- Job: turns the pinion of a hand-worked tap changer inside a transformer. A floating sleeve above drives it.
- Datum: heights count from midway between two bearing plates.
- Bushes: 20 mm bore, from 32 to 47 mm above and below the datum.
- Pinion: 20 mm bore, with 0.2 mm of end play to each bush. A 6 mm spring pin crosses it at −10 mm. The shaft is lowered through bushes and pinion.
- Sleeve: 22 mm bore, foot at +75 mm. It hangs on an 8 mm shoulder screw through the shaft at +87 mm and tilts 6° to any side. From above, the spring pin lies 45° anticlockwise of the screw.
- The driving shaft above reaches down to +112 mm.
- Torque: 200 N from each hand on a 178 mm circle, 36 N·m either way, and 1,100 N sideways from the teeth at +13 mm.
- Oil at 110 °C.
- 300 a year.

The shaft must drop into a closed cage, turn the pinion and let a sleeve tilt on its upper end. It is turned from stainless 303, which cuts freely and needs no coating in the running fits.

One 19.92 mm journal passes through both bushes and the pinion, with 0.08 mm of clearance. The 24 mm collar cannot enter a bush, so the shaft cannot fall through if the spring pin is out. Its shoulder sits 1 mm above the bush, which leaves the end thrust to the pinion.

The top is a 21.92 mm ball centred on the screw. The 18 mm neck below it leaves 2 mm to the sleeve's bore. At 6° the sleeve's foot, 12 mm below the ball's centre, swings 12 × tan 6° = 1.3 mm.

Torsion in the neck is 16 × 35,600 / (π × 18³) = 31 MPa, and bending between the bushes at most 1,100 × 79 / 4 / 776 = 28 MPa. Four times their sum, for a cross hole, is 236 MPa, and 303 yields at about 240 cold, but at only some 190 in oil at 110 °C. Neither hole sees both in full. The spring pin's has 35,600 / (2 × 776) = 23 MPa in torsion and 1,100 × 26.5 / 79 × 29.5 / 776 = 14 MPa in bending, and four times their sum is 148 MPa. The screw's lies above the bushes and has torsion alone, at most 4 × 31 = 124 MPa. Both hold in hot oil.

CAD program (CadQuery, mm):

```python
"""Pinion shaft."""

import math
import cadquery as cq

PINION_PIN_Z = -10
BUSH_BORE = 20
SHAFT_BORE, RUN, PIN_D = 22, 0.08, 6
JOURNAL_END = 48
COLLAR_D = 24
COLLAR_TOP = 72
SLEEVE_Z = 75
LOWER_BALL = 12
BALL_END = 8
BALL_NECK = 18
CROSS_HOLE = 8.1
WHEEL_TURN = 245
HUB_PIN_TURN = 45
PIN_TURN, SHAFT_TURN = WHEEL_TURN + HUB_PIN_TURN, WHEEL_TURN - 90  # as fitted; on the shaft itself the pin hole lies at their difference, 135 degrees


def polar(radius, angle):
    return radius * math.cos(math.radians(angle)), radius * math.sin(math.radians(angle))


def turned(outline):
    """A solid about Z from its half section, as (diameter, z)."""
    return (
        cq.Workplane("XZ")
        .polyline([(d / 2, z) for d, z in outline])
        .close()
        .revolve(360, (0, 0, 0), (0, 1, 0))
    )


def across(z, angle=0):
    """The plane of a cross hole at height z."""
    return cq.Plane(origin=(0, 0, z), xDir=(0, 0, 1), normal=(*polar(1, angle), 0))


JOURNAL_D, SHAFT_D = BUSH_BORE - RUN, SHAFT_BORE - RUN
LOWER_Z = SLEEVE_Z + LOWER_BALL
JOURNAL_OUTSIDE = [(JOURNAL_D - 2, -JOURNAL_END), (JOURNAL_D, 1 - JOURNAL_END), (JOURNAL_D, JOURNAL_END), (COLLAR_D, JOURNAL_END), (COLLAR_D, COLLAR_TOP - 1)]

# the shaft's end, a ball cut flat at the top
ball = cq.Workplane("XY", origin=(0, 0, LOWER_Z)).sphere(
    SHAFT_D / 2, angle1=-90, angle2=math.degrees(math.asin(BALL_END / (SHAFT_D / 2)))
)

pin_hole = (
    cq.Workplane(across(PINION_PIN_Z, PIN_TURN - SHAFT_TURN))
    .circle(PIN_D / 2)
    .extrude(COLLAR_D, both=True)
)
cross_hole = (
    cq.Workplane(across(LOWER_Z, 90))
    .circle(CROSS_HOLE / 2)
    .extrude(COLLAR_D, both=True)
)

result = (
    turned([(0, -JOURNAL_END), *JOURNAL_OUTSIDE, (COLLAR_D - 2, COLLAR_TOP), (BALL_NECK, COLLAR_TOP), (BALL_NECK, LOWER_Z), (0, LOWER_Z)])
    .union(ball)
    .cut(pin_hole)
    .cut(cross_hole)
)
```
